An isolator's grip turns 90° on the door while the switch shaft turns 68° and is thrown ahead by a spring after mid-travel; the coupler between them must part when the door opens, and must hold the grip short of OFF if a welded contact stops the shaft 24° early. From the door's front face, the 6 mm square shaft ends 9.3 mm out and has a 3 × 20 mm cross pin at 2.3 mm, with errors of 2 mm in depth and 1 mm sideways, while the fixed bezel has a 16.2 mm bore from 9.8 to 16 mm out, widened to 19.2 mm as far as 12.2 mm out for an O-ring, and, behind it, stops between 11.5 and 15.5 mm radius with faces 114° apart. The door's hole is 26 mm wide, and an interlock plate lies 1.2 mm behind the front face. The grip's 11.1 mm square socket lies 16 to 21.8 mm out, torque reaches 5 N m, hose water stands at the bore, and 4,000 are made a year.

Lost motion is the main task: the grip turns 22° more than the shaft. Two jaws leave the cross pin 42° of play, 22° for that difference and 10° more at each end. From rest the grip turns 32° before the jaws drive. With a shaft stuck after 44°, it stops at 44 + 32 = 76°, 14° short of OFF.

Those 10° have two grounds. The spring throws the shaft through its last 34°, even when a hand holds the grip back there; with only 3.5° at each end, the pin would meet the opposite jaw faces after 29° and the switch would stop 5° short. Sideways, 10° at the jaws' inner edge, 6 mm out, gives the pin 6 × sin 10° = 1.0 mm, so that 1 mm aside doesn't push the grip off its stop; 3.5° would give only about 0.4 mm, and push the grip about 6° off. But a pin 1 mm aside costs almost 10° at each end of the play, which leaves a held grip only 23° for the throw of 34°. So the switch is also lined up with the door when it is fitted: its rail shifts 0.75 mm on its screws, which brings an error of 1 mm down to 0.25 mm. That costs 2.4° at each end and leaves 37°, enough for the whole throw.

Zinc die casting forms jaws, lug, neck and square in one piece. The jaws bear flat on the pin. A funnel with a 15 mm mouth leads the shaft into an 11.2 mm throat, wide enough that the shaft's corners never touch and only the pin drives. The throat closes 2.5 mm beyond the shaft's end, which covers the depth error.

A 22 mm flange behind the bezel keeps the grip from being pulled off. The 16 mm neck carries an O-ring. The stop lug sees 5,000 / 13 = 385 N; 2 mm from its root, on a section 4.6 × 4 mm, that bends it to about 55 MPa. The 11 mm square turns with the grip.

CAD program (CadQuery, mm):

```python
"""Coupler."""

from math import asin, cos, radians, sin, tan
import cadquery as cq

DRAFT = 0.7
BEZEL_H = 12
SKIN = 2.2
BEZEL_ROOF = BEZEL_H - SKIN
PIN_D = 3
COUPLER_R, COUPLER_Z, COUPLER_TOP, NECK_D, COLLAR_Z, DRIVE_SQUARE = 11, -0.8, 21.8, 16, 16, 11
COUPLER_FACE, STOP_R, STOP_LUG, STOP_T = BEZEL_ROOF, 15, (-57, -33), 4
FUNNEL, THROAT, JAW_LEAD, ZINC_PILOT = 15, 11.4, 1.2, 3.25
SHAFT_TIP = 9.3
PLAY = 22
JAW_SLACK = 10
END_FLOAT = 2
WALL = 2.4


def post(d, z0, z1, taper):
    """Round boss or hole from z0 to z1, which narrows on the way by the taper."""
    r, h = d / 2, abs(z1 - z0)
    return cq.Solid.makeCone(r, r - h * tan(radians(taper)), h, cq.Vector(0, 0, z0), cq.Vector(0, 0, z1 - z0))


def sector(r, start, end, gap, z, inset):
    """Outline of a ring sector at z, its sides set off from the radii by the gap, and all of it drawn in by the inset."""

    def arc(radius):
        turn = asin((gap + inset) / radius)
        first, last = radians(start) + turn, radians(end) - turn
        return [(radius * cos(a), radius * sin(a)) for a in (first, (first + last) / 2, last)]

    outer, inner = arc(r - inset), arc(THROAT / 2 - 1 + inset)
    return (
        cq.Workplane("XY", origin=(0, 0, z))
        .moveTo(*outer[0])
        .threePointArc(outer[1], outer[2])
        .lineTo(*inner[2])
        .threePointArc(inner[1], inner[0])
        .close()
        .val()
    )


body = cq.Workplane("XY", origin=(0, 0, COUPLER_FACE - WALL)).circle(COUPLER_R).extrude(WALL)

lug = [
    sector(STOP_R - 0.5, *STOP_LUG, 0, COUPLER_FACE - depth, depth * tan(radians(1)))
    for depth in (0, STOP_T)
]
body = body.union(cq.Workplane(obj=cq.Solid.makeLoft(lug)))

# two jaws, with play for the snap action and for a door that hangs off centre
jaw_top, jaw_end = COUPLER_FACE - WALL, COUPLER_Z + JAW_LEAD
jaw_inset = (jaw_top - jaw_end) * tan(radians(1))
lead_inset = jaw_inset + JAW_LEAD * tan(radians(40))
top, end, tip = [
    sector(COUPLER_R, PLAY + JAW_SLACK, 180 - JAW_SLACK, PIN_D / 2, z, inset)  # they bear flat on the cross pin
    for z, inset in ((jaw_top, 0), (jaw_end, jaw_inset), (COUPLER_Z, lead_inset))
]
jaw = cq.Workplane(obj=cq.Solid.makeLoft([top, end]))
jaw = jaw.union(cq.Workplane(obj=cq.Solid.makeLoft([end, tip])))  # lead-in for the cross pin
body = body.union(jaw).union(jaw.rotate((0, 0, 0), (0, 0, 1), 180))

body = body.union(cq.Workplane(obj=post(NECK_D, COUPLER_FACE, COLLAR_Z, DRAFT)))
square = (
    cq.Workplane("XY", origin=(0, 0, COLLAR_Z))
    .placeSketch(cq.Sketch().rect(DRIVE_SQUARE, DRIVE_SQUARE).vertices().fillet(1))
    .extrude(COUPLER_TOP - COLLAR_Z, taper=DRAFT)
)
body = body.union(square)

result = (
    body.cut(cq.Workplane(obj=post(FUNNEL, COUPLER_Z, COUPLER_FACE, 25)))
    .cut(cq.Workplane(obj=post(THROAT, COUPLER_Z, SHAFT_TIP + END_FLOAT + 0.5, 1.5)))
    .cut(cq.Workplane(obj=post(ZINC_PILOT, COUPLER_TOP, COUPLER_TOP - 8, DRAFT)))  # for a tapping screw ST3.5 in a die casting
)
```
